Two short cross shafts in a robot's wrist each need a carrier for their pair of ball bearings, 40 mm outside and 12 mm wide, at 39 to 51 and 80 to 92 mm from the wrist's mid-plane; one design serves both, so 2,000 a year. It goes into a 56 mm bore whose outer face lies at 84 mm and must keep grease in there; a gear hub turns from 93 mm outward, the next part's flange begins 30 mm to one side of the axis, and a wall stands 32 mm to the other. In one of the two places its inner end also carries a floating ball bearing of 50 mm bore at 40 to 50 mm, and a seal lip for 56 mm runs on it just behind, while gear forces reach about 1.6 kN.

All the working surfaces are coaxial, so turning C45 in one piece and grinding the outside keeps them true. The two bearing seats are bored to 40 mm, one from each end, with a 35 mm bore between as their shoulder. The outer rings slide in.

Outside, the body fills the 56 mm bore, with an O-ring groove at 72 mm. The nose is ground to just under 50 mm so that the floating bearing can move along it, and its shoulder at 51 mm stays 1 mm clear of that bearing. A taper up to the 56 mm diameter leads the seal lip on. Plain C45 would be too soft under that lip: it has about 200 HB, where a shaft seal wants at least 45 HRC, some 420 HB, or grit wears a groove. So the outside is induction-hardened to at least 45 HRC from 53 to 61 mm, ahead of finish boring and grinding, which then take out any distortion.

The flange is 84 mm across and 8 mm thick, which stops 1 mm short of the gear hub. A full circle would hit both the neighbour and the wall, so two flats bring it to 28.5 mm either side. Four M6 screws fit in the long ends that remain.

The part in CadQuery (millimetres):

```python
"""Quill."""

import cadquery as cq


def corners(x, y, centre=(0, 0)):
    return [(centre[0] + a * x, centre[1] + b * y) for a, b in ((1, 1), (-1, 1), (-1, -1), (1, -1))]


CLEAR = {3: 3.4, 4: 4.5, 5: 5.5, 6: 6.6, 8: 9, 10: 11, 12: 13.5, 16: 17.5, 20: 22}  # ISO 273
O_GROOVE = (3.2, 2.8)  # for a 2 mm cord: how far under the bore's diameter, and how wide
LEAD = 0.5
FIT = 0.06
TIGHT, SNUG = 0.02, 0.012  # clearances on diameter: of the body in its 56 mm bore, and of the nose in the floating bearing
QUILL_SCREWS = corners(34, 10)

# (diameter, z), with a lead-in chamfer on every square outside corner
# The outside is induction-hardened to at least 45 HRC from z = 53 to 61, where a shaft seal's lip runs
OUTSIDE = [
    (50 - SNUG - 2 * LEAD, 39), (50 - SNUG, 39 + LEAD), (50 - SNUG, 51),
    (53.5, 51), (56 - TIGHT, 53.5), (56 - TIGHT, 84),
    (84 - 2 * LEAD, 84), (84, 84 + LEAD), (84, 92 - LEAD), (84 - 2 * LEAD, 92),
]
INSIDE = [
    (40 + 2 * LEAD, 39), (40, 39 + LEAD), (40, 51),
    (35 + 2 * LEAD, 51), (35, 51 + LEAD), (35, 80 - FIT - LEAD), (35 + 2 * LEAD, 80 - FIT),
    (40, 80 - FIT), (40, 92 - LEAD), (40 + 2 * LEAD, 92),
]  # the standing outer rings slide in
QUILL_SEAL = (56, 72)  # bore, z

quill = (
    cq.Workplane("XZ")
    .polyline([(d / 2, z) for d, z in OUTSIDE + INSIDE[::-1]])
    .close()
    .revolve(360, (0, 0, 0), (0, 1, 0))
)

# O-ring groove
bore, z = QUILL_SEAL
groove = (
    cq.Workplane("XY", origin=(0, 0, z - O_GROOVE[1] / 2))
    .circle(bore / 2)
    .circle((bore - O_GROOVE[0]) / 2)
    .extrude(O_GROOVE[1])
)

# Flats on the flange, and its screw holes
top = cq.Workplane("XY", origin=(0, 0, 92))
flats = top.pushPoints([(0, s * 40) for s in (-1, 1)]).rect(90, 23).extrude(-9)
holes = top.pushPoints(QUILL_SCREWS).circle(CLEAR[6] / 2).extrude(-9)

result = quill.cut(groove).cut(flats).cut(holes)
```
